Design the left arm of a waitress-shaped serving robot, bent at the elbow, which carries half of a tray and must look seamless. From the middle of its flat shoulder face, a steel flange of 50 x 84 mm bears on that face with M6 screws at 30 x 66 mm; they enter two tapped strips, 44 x 18 x 6 mm, that must get inside the arm, each held by two sunk M3 screws. The tray stands on a post at the wrist, 131 mm forward, 33 outward and 213 down, whose 10 mm shank runs through to a washer 255 down, and on an M5 post at the palm, 226 forward and 210 down. A cable with a plug under 12 mm enters 54 mm below the middle and leaves outward, 219 forward and 241 down. The load is 50 N at 236 mm forward, about 14 N m with the tray's own weight; 300 a year, indoors, often wiped.

A seamless hollow limb at 300 a year points to rotomoulding: PA6, moulded shut with a 4 mm wall, then drilled in a jig and painted.

The wrist is the section to watch. It is about 42 mm high and 56 wide, and the post's hole goes through both walls, which leaves a section modulus near 4,400 mm³. With the tray's own weight the arm bears 14,000 / 236 = 59 N, which gives 59 x 105 / 4,400 = 1.4 MPa there, and two to three times that right at the hole's edge. That is low enough for nylon under a lasting load, so no metal runs down the arm.

The shoulder is cut flat to bear on the flange. A 46 mm round window in it lets the 44 mm strips in, and they then clamp the wall against the flange. Small flats at wrist and palm give the posts and the washer a square seat on the sculpted skin. The wrist hole is 10.6 mm, so the shank passes through and takes the bolt's squeeze instead of the shell. The two 12 mm cable holes let the plug pass.

The model, in build123d:

```python
"""Left arm. x runs outward from its own middle plane, y backward, and z up from the floor.

The middle of the shoulder face, from which the brief measures, is at (-33, -19, 1100).
"""

import math
from functools import cache
from build123d import *

WALL = 4
INSERT_D = {3: 4, 4: 5, 5: 6}  # the catalogue's holes; the knurl that melts into them stands 0.4 wider, and is left out
ARM_ROWS = (
    (-11, 1178, -19, 1178, 4, 4, -26),
    (14, 1178, -42, 1178, 22, 34, -26),
    (34, 1148, -68, 1148, 39, 64, -10),
    (34, 1096, -73, 1096, 35, 76, 0),
    (35, 1042, -71, 1042, 35, 46, 0),
    (34, 990, -58, 990, 33, 30, 0),
    (33, 932, -50, 943, 32, 30, 0),
    (35, 876, -48, 914, 32, 30, 0),
    (14, 831, -55, 896, 32, 30, 0),
    (-50, 835, -75, 893, 32, 31, 0),
    (-110, 840, -114, 891, 30, 30, 0),
    (-160, 846, -160, 887, 26, 26, 0),
    (-205, 840, -205, 891, 35, 35, 0),
    (-247, 839, -247, 892, 39, 39, 0),
    (-282, 849, -282, 891, 32, 32, 0),
    (-305, 858, -305, 886, 18, 18, 0),
    (-305, 869, -305, 875, 4, 4, 0),
)
ARM_X = 170
ROOT_X = 137
ROOT_R = 5
ARMPIT_Z = 960
ROOT_Y, ROOT_Z, ROOT_WINDOW, ROOT_LEAD_Z = -19, 1100, 46, 1046  # the nut strips go in through the window
ROOT_SCREW_PITCH = (30, 66)
WRIST_Y, PALM_Y = -150, -245  # the tray's screws
WRIST_TOP, PALM_TOP, WRIST_UNDER = 887, 890, 845  # flats for the posts and the washer
POST_HOLE, POST_FLAT, FLAT_RAMP, LEAD_HOLE = 10.6, 18, 7, 12  # the cable's plug passes both lead holes
BOX_Y = -238
BOX_Z = 859
QUARTERS = [(sx, sy) for sx in (1, -1) for sy in (1, -1)]
STRIP_FIXINGS, STRIP_SINK = [(5, 0), (-5, 0)], 6.7  # countersunk for ISO 10642 M3
CLEAR = {3: 3.4, 4: 4.5, 5: 5.5, 6: 6.6, 8: 9}  # ISO 273, medium
UNDER = (Align.CENTER, Align.CENTER, Align.MAX)


def blend(rows, t):
    """The row at t on the smooth curve (a cubic B-spline) that the rows steer."""
    k = min(max(math.floor(t), 0), len(rows) - 2)
    u = t - k
    before = rows[k - 1] if k else [2 * a - b for a, b in zip(rows[0], rows[1])]
    after = rows[k + 2] if k + 2 < len(rows) else [2 * a - b for a, b in zip(rows[-1], rows[-2])]
    shares = ((1 - u) ** 3, 3 * u**3 - 6 * u**2 + 4, -3 * u**3 + 3 * u**2 + 3 * u + 1, u**3)
    return [sum(s * v for s, v in zip(shares, column)) / 6 for column in zip(before, rows[k], rows[k + 1], after)]


def arm_point(side, t, turn):
    """A point of the arm's outer (1) or inner (-1) half; turn runs from its back edge to its front edge."""
    back_y, back_z, front_y, front_z, outward, inward, x = blend(ARM_ROWS, t)
    share = (1 + math.cos(turn)) / 2
    return x + (outward if side > 0 else inward) * math.sin(turn), front_y + (back_y - front_y) * share, front_z + (back_z - front_z) * share


def beneath(point, t, turn, depth):
    """The point that lies depth under a skin, square to it."""
    a, b = ([q - p for p, q in zip(point(t - dt, turn - dn), point(t + dt, turn + dn))] for dt, dn in ((0.01, 0), (0, 0.01)))
    inward = (a[1] * b[2] - a[2] * b[1], a[2] * b[0] - a[0] * b[2], a[0] * b[1] - a[1] * b[0])
    return [p + depth * n / math.hypot(*inward) for p, n in zip(point(t, turn), inward)]


@cache
def arm_loft(depth=0):
    """The solid left arm, depth under the skin."""
    sections, count = [], 3 * (len(ARM_ROWS) - 1)
    for k in range(count + 1):
        halves = []
        for side in (1, -1):
            spots = [beneath(lambda t, turn: arm_point(side, t, turn), k / 3, side * math.pi * j / 12, depth) for j in range(13)]
            if k == 0:
                spots = [(x, y, ARM_ROWS[0][1] - depth) for x, y, z in spots]
            if k == count:
                spots = [(x, ARM_ROWS[-1][0] + depth, z) for x, y, z in spots]
            halves.append(Edge.make_spline([Vector(spot) for spot in spots], parameters=list(range(len(spots)))))
        sections.append(Wire(halves))
    return Solid.make_loft(sections)


def facing(origin, way):
    return Location(Plane(origin, z_dir=way))


def corners(pitch):
    return [(sx * pitch[0] / 2, sy * pitch[1] / 2) for sx, sy in QUARTERS]


ROOT = Location(Plane((ROOT_X - ARM_X, ROOT_Y, ROOT_Z), x_dir=(0, -1, 0), z_dir=(-1, 0, 0)))
WRIST, PALM = Pos(0, WRIST_Y, WRIST_TOP), Pos(0, PALM_Y, PALM_TOP)
ROOT_SCREWS = corners(ROOT_SCREW_PITCH)
ROOT_SINKS = [ROOT * Pos(x, y + end * ROOT_SCREW_PITCH[1] / 2) for end in (1, -1) for x, y in STRIP_FIXINGS]
ARM_HOLES = [(ROOT, ROOT_WINDOW, 2 * WALL), *((ROOT * Pos(*spot), CLEAR[6], 2 * WALL) for spot in ROOT_SCREWS), (ROOT * Pos(0, ROOT_LEAD_Z - ROOT_Z), LEAD_HOLE, 3 * WALL),
             (WRIST, POST_HOLE, WRIST_TOP - WRIST_UNDER + 6), (PALM, INSERT_D[5], 2 * WALL), (facing((40, BOX_Y, BOX_Z), (1, 0, 0)), LEAD_HOLE, 18)]  # place, across, depth


def arm_body(depth=0):
    """The solid left arm with its flat root and the flats for the tray's posts, depth under the skin."""
    with BuildPart() as body:
        add(arm_loft(depth))
        with Locations((ROOT_X - ARM_X + depth, 0, ARMPIT_Z)):
            Box(100, 300, 300, align=(Align.MAX, Align.CENTER, Align.MIN), mode=Mode.SUBTRACT)
        fillet(body.faces().sort_by(Axis.X)[0].edges(), ROOT_R - depth)
        with BuildSketch(Plane.YZ):
            with Locations((WRIST_Y, WRIST_TOP - depth), (PALM_Y, PALM_TOP - depth), Pos(WRIST_Y, WRIST_UNDER + depth) * Rot(0, 0, 180)):
                Polygon((-POST_FLAT / 2, 0), (POST_FLAT / 2, 0), (2 * POST_FLAT, FLAT_RAMP), (-2 * POST_FLAT, FLAT_RAMP), align=None)
        extrude(amount=50, both=True, mode=Mode.SUBTRACT)
    return body.part


@cache
def make_left_arm():
    """One seamless shell that carries the tray; a full tray stresses its wrist to 1.4 MPa, and to two to three times that at the hole's edge."""
    with BuildPart() as arm:
        add(arm_body())
        add(arm_body(WALL), mode=Mode.SUBTRACT)
        for place, d, depth in ARM_HOLES:
            with Locations(place):
                Cylinder(d / 2, depth, align=UNDER, mode=Mode.SUBTRACT)
        with Locations(*ROOT_SINKS):
            CounterSinkHole(CLEAR[3] / 2, STRIP_SINK / 2, 2 * WALL, counter_sink_angle=90)
    return arm.part


result = make_left_arm()
```
